Two of these legs hold up the front of a 555 g folding drone, and one may briefly take the whole 5.4 N on landing; we need 4,000 a year. Each turns on an M3 screw in a fork that leaves 8.9 mm for the leg's eye and a wave washer of 7 mm diameter, 0.5 mm high when fitted, and it stands 25° past upright against a wall 4.25 mm from the hinge axis, with its foot at least 42 mm below that axis. Folded, it swings up into a channel 15 mm wide with 55 mm free from the hinge, where a stop 1.6 mm wide, 34 to 40 mm out on the centreline, meets it 2.2 mm above the hinge axis.

The fork settles the eye: 8.9 less 0.5 mm for the washer leaves 8.4 mm. Its edges are chamfered by 0.6 mm, so that it slides into the fork and squeezes the washer on its way.

The leg is 4.4 mm thick, half of it above the axis, so it lies level when it meets the folded stop. It is 51 mm long, which puts the foot 47 mm below the hinge. Standing 25° past upright, the leg takes 5.4 x sin 25° = 2.3 N across its length. Just below the wall that gives about 97 N mm on a section of at least 7.2 x 4.4 mm, or about 4 MPa.

I mould it in PA6-GF30, parted through its middle, with a slide for the hinge hole. The shoulder widens to about 13 mm round a tapered opening that saves material. That opening ends 31 mm from the hinge, so the stop lands on solid plastic.

The part in FreeCAD (millimetres):

```python
"""Front leg."""

import math

import FreeCAD as App
import Part
from FreeCAD import Vector

M3_HOLE = 3.3
LEG_W = 8.4
LEG_T = 4.4
EYE_R = 4
LEG_L = 50
EYE_CHAMFER = 0.6


def outline(*corners):
    """A closed outline; a third number rounds that corner."""
    points = [Vector(c[0], c[1], 0) for c in corners]
    arcs, ends = [], []
    for i, (x, y, *radius) in enumerate(corners):
        p = points[i]
        if not radius or not radius[0]:
            arcs.append(None)
            ends.append((p, p))
            continue
        r = radius[0]
        to_last = (points[i - 1] - p).normalize()
        to_next = (points[(i + 1) % len(points)] - p).normalize()
        half = to_last.getAngle(to_next) / 2
        start = p + to_last * (r / math.tan(half))
        end = p + to_next * (r / math.tan(half))
        middle = p + (to_last + to_next).normalize() * (r / math.sin(half) - r)
        arcs.append(Part.Arc(start, middle, end).toShape())
        ends.append((start, end))
    edges = []
    for i, arc in enumerate(arcs):
        if arc:
            edges.append(arc)
        edges.append(Part.LineSegment(ends[i][1], ends[(i + 1) % len(ends)][0]).toShape())
    return Part.Face(Part.Wire(edges))


def both_sides(*corners):
    """An outline that is the same left and right, from the corners of its +x half."""
    return outline(*corners, *[(-x, *rest) for x, *rest in reversed(corners)])


def prism(face, start, end):
    """Extrudes a face from one level to another."""
    return face.translated(Vector(0, 0, start)).extrude(Vector(0, 0, end - start))


def across(diameter, x0, x1):
    """A cylinder along the x axis."""
    return Part.makeCylinder(diameter / 2, x1 - x0, Vector(x0, 0, 0), Vector(1, 0, 0))


def leg_eye():
    """Its chamfers lead it into the fork and over the wave washer."""
    eye = across(2 * EYE_R, -LEG_W / 2, LEG_W / 2)
    rims = [e for e in eye.Edges if isinstance(e.Curve, Part.Circle)]
    return eye.makeChamfer(EYE_CHAMFER, rims)


shank = LEG_W / 2 - EYE_CHAMFER
# folded it lies along -y from its hinge, the x axis
leg = prism(both_sides((shank, 0), (shank, -7), (6.5, -12, 4), (4.8, -32, 20), (2, -LEG_L - 1, 1.5)), -LEG_T / 2, LEG_T / 2)
leg = leg.cut(prism(both_sides((3, -14, 1.5), (1.6, -31, 1.2)), -LEG_T / 2, LEG_T / 2))
leg = leg.fuse(leg_eye()).removeSplitter()
leg = leg.cut(across(M3_HOLE - 0.1, -LEG_W / 2, LEG_W / 2))

result = leg.removeSplitter()
Part.show(result)
```
